The shaft joins a small quadcopter motor's rotor cap to its propeller and runs in two bearings. Heights are from the lower bearing's underside.

- Bearings: bores between 1.492 and 1.500, at 0 to 2.0 and 4.8 to 6.8. The inner rings are 2.4 outside, with fixed shields beyond. The rotor must slide in by hand.
- Rotor cap: aluminium, bore 2.00 H7, from 7.8 to 9.8. Thrust of 1.2 N pulls it upward. Two screws pass 1.5 from the axis.
- Propeller: bore 1.49, hub from 9.8 to 14.8.
- Collar under the lower bearing: bore 1.2, 1.0 long, bonded on. It needs a little end float.
- A crash can put 42 N sideways on the hub at 12.3.
- Speed to 63,000 rpm; 8,000 shafts a year.

The crash load settles the material. Taken at the upper bearing's middle, 42 x 6.5 = 273 N mm on a 1.49 journal is about 840 MPa. Soft stainless would bend; hardened 420 yields well above 1,000. So the shaft is turned with stock left on, hardened, then ground.

The journal is 1.492, the smallest bearing bore, and slides in by hand. Above it a 2.3 heel touches only the inner ring and keeps the 2.8 flange off the shields. The flange seats the cap and stays inside the two screws.

Thrust lifts the cap away from that flange, so the fit alone must hold it. The seat is 2.02 in a 2.00 bore.

Above the cap the pin is 1.5, a light push fit in the propeller, and stops 0.5 below the hub's top. At the bottom a 1.17 pin leaves room for adhesive in the collar. Its shoulder lies 0.05 below the bearing, which sets the end float without gauging.

The part in CadQuery (millimetres):

```python
"""Shaft."""

import cadquery as cq

MOTOR_H = 9.8
SHAFT_D = 1.5
TUBE_H = 6.8
BOND = 0.03
RECESS_Z = 7.8
CAP_BORE, FLANGE_D, STUB_L = 2.0, 2.8, 4.5
HEEL_D, HEEL_H = 2.3, 0.3  # under the flange; it touches the inner ring only
COLLAR_BORE, END_FLOAT = 1.2, 0.05  # the collar stops on the shaft's shoulder, clear of the bearing
CAP_PRESS = 0.02  # an s6 seat in the cap's H7 bore
SEAT_D, PIN_D = CAP_BORE + CAP_PRESS, COLLAR_BORE - BOND
JOURNAL_D = SHAFT_D - 0.008  # the bearings' smallest bore, so that the rotor slides in by hand
COLLAR_H = 1.0
SHAFT_END = -END_FLOAT - COLLAR_H
LEAD_IN = 0.1


def turned(points):
    """A half section (radius, z) as a sketch for a revolve about z."""
    return cq.Workplane("XZ").polyline(points).close()


r, journal, pin, end = SHAFT_D / 2, JOURNAL_D / 2, PIN_D / 2, MOTOR_H + STUB_L
shaft = turned([(0, SHAFT_END), (pin - LEAD_IN, SHAFT_END), (pin, SHAFT_END + LEAD_IN), (pin, -END_FLOAT), (journal, -END_FLOAT), (journal, TUBE_H),
                (HEEL_D / 2, TUBE_H), (HEEL_D / 2, TUBE_H + HEEL_H), (FLANGE_D / 2, TUBE_H + HEEL_H), (FLANGE_D / 2, RECESS_Z),
                (SEAT_D / 2, RECESS_Z), (SEAT_D / 2, MOTOR_H - 2 * LEAD_IN), (SEAT_D / 2 - LEAD_IN, MOTOR_H - LEAD_IN), (r, MOTOR_H - LEAD_IN),
                (r, end - LEAD_IN), (r - LEAD_IN, end), (0, end)]).revolve(360, (0, 0, 0), (0, 1, 0))

result = shaft
```
